An atomiser hangs on a stalk below a drone's rear motor. If it meets crop or ground, the stalk must swing, not snap. This part joins it to the motor's housing.

- Datum: housing's flat underside, on the motor's axis; x along the arm, z up (mm).
- Two M5 screws go up into the arm at x ±17.
- Stalk pivot: M6 bolt along y at z = −40. The stalk there is 29 wide in y and 30 long in x, and its square top stands 20 above the pivot. It has a 1.5 rubber washer on each side.
- The washers' squeeze must hold the stalk in the downwash. It swings about 20° each way, then stops.
- An 8 hose and a 4 lead pass down the middle.
- Load: 0.35 kg hanging, threefold in gusts.
- Pesticides, sun, water. 2000 a year.

Base, ears and end stops can be one moulding in glass-filled nylon, which doesn't corrode in the spray.

The base is 68 × 46 mm and 16 mm deep, hollow from above with 2.5 mm walls. Two wells from below let the M5 heads seat close under the housing, and a slot of 18 × 10 mm passes hose and lead.

The base's underside lies 24 mm above the pivot. The stalk's top corner reaches that height at 20.5°, since 15 × sin 20.5° + 20 × cos 20.5° = 24. So the base is the stop in both directions, with no added lugs.

The ears are 4.3 mm thick and 31.4 mm apart at the pivot. With a 29 mm stalk, each washer is squeezed from 1.5 to 1.2 mm, which gives the friction; I estimate 2 N m, to be tested. The ears' roots have a 1.25 mm radius. The pivot hole is drilled through both ears afterwards, which lines them up and spares a slide in the mould.

CAD program (CadQuery, mm):

```python
"""Knuckle."""

import cadquery as cq

SIDES = (1, -1)  # both ways along an axis
CLEAR = {3: 3.4, 4: 4.5, 5: 5.5, 6: 6.6}
DRAFT = 1
POD_BOTTOM = -35
LOCATING_X = 17
KNUCKLE_Z, BRACKET, BRACKET_WALL, EAR_R, EAR_Y, EAR_ROOT_R = -75, (68, 46, 16), 2.5, 17, (15.7, 20), 1.25
SEAT_R = 0.4

long, wide, high = BRACKET
inner, outer = EAR_Y
top, tip = POD_BOTTOM - high, KNUCKLE_Z - EAR_R
locating = [(s * LOCATING_X, 0) for s in SIDES]


def base(wall=0):
    """The tapered block of the base. With wall, the room in its top."""
    section = cq.Sketch().rect(long - 2 * wall, wide - 2 * wall).vertices().fillet(6 - wall)
    return (
        cq.Workplane("XY", origin=(0, 0, POD_BOTTOM + wall))
        .placeSketch(section)
        .extrude(-high, taper=1.5)
    )


def wells(wall=0):
    """The drafted wells under the locating screws. With wall, the posts around them."""
    return (
        cq.Workplane("XY", origin=(0, 0, POD_BOTTOM - BRACKET_WALL + wall))
        .pushPoints(locating)
        .circle((10.4 + 2 * wall * 0.8) / 2)
        .extrude(-20, taper=-DRAFT)
    )


# The origin lies on the motor's axis, 35 above the housing's underside, so the pivot is at z = -75 here.
side_view = (
    cq.Workplane("XZ")
    .moveTo(-EAR_R - 1, top)
    .lineTo(EAR_R + 1, top)
    .lineTo(EAR_R, KNUCKLE_Z)
    .threePointArc((0, tip), (-EAR_R, KNUCKLE_Z))
    .close()
    .extrude(wide, both=True)
)

body = base()
for s in SIDES:
    section = [(s * (inner - 0.25), top), (s * (outer + 0.25), top), (s * (outer - 0.2), tip), (s * (inner + 0.2), tip)]
    ear = cq.Workplane("YZ").polyline(section).close().extrude(long, both=True).intersect(side_view)
    body = body.union(ear)

# ear roots
body = body.edges(
    cq.selectors.BoxSelector((-EAR_R - 2, -outer - 1, top - 0.1), (EAR_R + 2, outer + 1, top + 0.1))
).fillet(EAR_ROOT_R)
body = body.cut(wells().faces(">Z").edges().fillet(SEAT_R))

room = base(BRACKET_WALL).cut(wells(BRACKET_WALL)).faces("<Z").edges().fillet(BRACKET_WALL / 2)

screw_holes = (
    cq.Workplane("XY", origin=(0, 0, POD_BOTTOM))
    .pushPoints(locating)
    .circle(CLEAR[5] / 2)
    .extrude(-3)
)
slot = cq.Workplane("XY", origin=(0, 0, POD_BOTTOM - 10)).slot2D(18, 10).extrude(-8)
pivot = cq.Workplane("XZ", origin=(0, 0, KNUCKLE_Z)).circle(6.2 / 2).extrude(21, both=True)

result = body.cut(room).cut(screw_holes).cut(slot).cut(pivot)
```
